A six-arm spraying drone has a flat, closed centre body. This plate ties the arms together at the top and carries the lid. Datum: body centre, arms every 60° from 0°.

- Arms: 52 mm wide, lying under the plate from radius 122 to 200. Each has M3 threads at radii 130 and 190 and 6 mm dowels at radius 160, all 13 mm either side of its axis.
- M3 posts: radius 168 at 30°, 90° and so on; also (±90, ±22).
- Side walls: 1.5 mm thick, 182 from the centre, each with two 16 mm tabs 90 apart.
- Lid: lies flat on top, sealed by 4 x 2 sponge tape that wants 30% squeeze. Screws at (±190, −13), (±106.3, 158), (±83.7, −171), (−90, 22). A 12 mm grommet flange hangs under it at (−33, 142).
- A hexagonal board, 144 across flats, flats toward the arms, must lift out.
- Each arm pushes inward with 3.15 kN.
- Outdoors, wet; 300 a year.

The arms' push decides the material. Two dowels share 3.15 kN, so each bears on 6 x 2.5 mm with 105 MPa. 7075-T6 sheet, 2.5 mm thick, carries that. It is laser cut, its groove and countersinks are milled, and it is anodised.

- **Hatch:** 164 mm across flats, 10 mm clear of the board along its flats and nearly 8 at its corners. The ring that remains is 96 mm wide at its narrowest, so the push gives only about 13 MPa there on average.
- **Screws:** 27 are countersunk, so that the lid lies flat. The seven that also hold the lid pass plain 3.4 mm holes.
- **Seal:** a groove 6 mm wide and 1.4 mm deep squeezes the 2 mm tape by 30% and leaves 1.1 mm of plate under it. Nineteen screws get past the tape, though: the lid screw at (−90, 22) lies inside it, 8 mm from the hatch, and the six post screws at radius 168 and the twelve arm screws at radius 190 lie outside it but within the walls. Left dry, they would let rain creep in, also through the arms, which are hollow and open into the body. So the lid screw at (−90, 22) gets a sealing washer under its head, and the six post screws' countersunk heads are bedded in polyurethane sealant, wiped flush so that the lid still lies flat. The plate is bedded in it too where it lies on the arms, and the arm screws get thread lock. Six of these also hold the lid, so their thread lock is renewed whenever the lid comes off.
- **Dowel holes:** 5.99 mm, reamed with the arms screwed on, so that plate and arm line up.
- **Wall slots:** 20 x 1.9 mm, loose on the tabs, with room for sealant.
- **Grommet:** a 14 mm hole clears its flange.

CAD program (build123d, mm):

```python
"""Upper plate."""

from math import cos, radians, sin
from build123d import *

CLEAR = {3: 3.4, 4: 4.5}  # clearance holes, ISO 273
ARM_ANGLES = range(0, 360, 60)
BODY_R = 200  # centre to the flat at each arm
PLATE_T = 2.5
PLATE_CORNER = 5
ROOT_W = 52
APOTHEM = BODY_R * cos(radians(30)) + ROOT_W / 2 * sin(radians(30))
WALL_R = 182
WALL_TAB_PITCH = 90
WALL_SLOT = (20, 1.9)
ROOT_SCREW_X, ROOT_SCREW_Y = (-70, -10), 13  # from the flat
DOWEL_X = -40
DOWEL_HOLE = 5.99
WALL_POST_R = 168
BAY_POST = (90, 22)
HATCH_R, HATCH_CORNER = 82, 30  # in the upper plate, with a flat toward each arm; the board passes it
SEAL_R = 158  # the post and arm screws outside it are sealed with sealant and thread lock
SEAL_CORNER = 30
SEAL_GROOVE = (6, 1.4)
AERIAL_HOLE = (-33, 142)
AERIAL_ROOM = 14  # for the grommet's inner flange
SINK_D = 6.8  # for ISO 10642 M3


def mirrored(points):
    return [(s * x, y) for x, y in points for s in (1, -1)]


def corners(width, length):
    return mirrored([(width / 2, length / 2), (width / 2, -length / 2)])


def turned(x, y, angle):
    a = radians(angle)
    return x * cos(a) - y * sin(a), x * sin(a) + y * cos(a)


ROOT_SCREWS, ROOT_DOWELS = [(x, s * ROOT_SCREW_Y) for x in ROOT_SCREW_X for s in (1, -1)], [(DOWEL_X, s * ROOT_SCREW_Y) for s in (1, -1)]
DOWELS = [turned(BODY_R + x, y, a) for a in ARM_ANGLES for x, y in ROOT_DOWELS]
POSTS = [turned(WALL_POST_R, 0, a + 30) for a in ARM_ANGLES] + corners(2 * BAY_POST[0], 2 * BAY_POST[1])
FRAME_SCREWS = [turned(BODY_R + x, y, a) for a in ARM_ANGLES for x, y in ROOT_SCREWS] + POSTS
TOP_SCREWS = mirrored([turned(BODY_R + ROOT_SCREW_X[1], -ROOT_SCREW_Y, a) for a in (-60, 0, 60)]) + [(-BAY_POST[0], BAY_POST[1])]
SUNK_SCREWS = [p for p in FRAME_SCREWS if all(abs(p[0] - x) + abs(p[1] - y) > 1 for x, y in TOP_SCREWS)]
WALL_SLOTS = [Rot(0, 0, a + 30) * Pos(WALL_R, s * WALL_TAB_PITCH / 2) * Rot(0, 0, 90) for a in ARM_ANGLES for s in (1, -1)]


def plate_outline():
    with BuildSketch() as outline:
        RegularPolygon(APOTHEM, 6, major_radius=False)
        RegularPolygon(BODY_R, 6, major_radius=False, rotation=30, mode=Mode.INTERSECT)
        fillet(outline.vertices(), PLATE_CORNER)
    return outline.sketch


def rounded_hexagon(apothem, corner, rotation=0):
    with BuildSketch() as outline:
        RegularPolygon(apothem, 6, major_radius=False, rotation=rotation)
        fillet(outline.vertices(), corner)
    return outline.sketch


def seal_band(width):
    """A closed band along the line of the lid's seal."""
    with BuildSketch() as band:
        add(rounded_hexagon(SEAL_R + width / 2, SEAL_CORNER + width / 2))
        add(rounded_hexagon(SEAL_R - width / 2, SEAL_CORNER - width / 2), mode=Mode.SUBTRACT)
    return band.sketch


with BuildPart() as plate:
    with BuildSketch():
        add(plate_outline())
        add(rounded_hexagon(HATCH_R, HATCH_CORNER, 30), mode=Mode.SUBTRACT)
        with Locations(*DOWELS):
            Circle(DOWEL_HOLE / 2, mode=Mode.SUBTRACT)
        with Locations(*TOP_SCREWS):
            Circle(CLEAR[3] / 2, mode=Mode.SUBTRACT)
        with Locations(*WALL_SLOTS):
            SlotOverall(*WALL_SLOT, mode=Mode.SUBTRACT)
        with Locations(AERIAL_HOLE):
            Circle(AERIAL_ROOM / 2, mode=Mode.SUBTRACT)
    extrude(amount=PLATE_T)
    with Locations(*[(x, y, PLATE_T) for x, y in SUNK_SCREWS]):
        CounterSinkHole(CLEAR[3] / 2, SINK_D / 2, PLATE_T, 90)
    with BuildSketch(Plane.XY.offset(PLATE_T)):
        add(seal_band(SEAL_GROOVE[0]))
    extrude(amount=-SEAL_GROOVE[1], mode=Mode.SUBTRACT)

result = plate.part
```
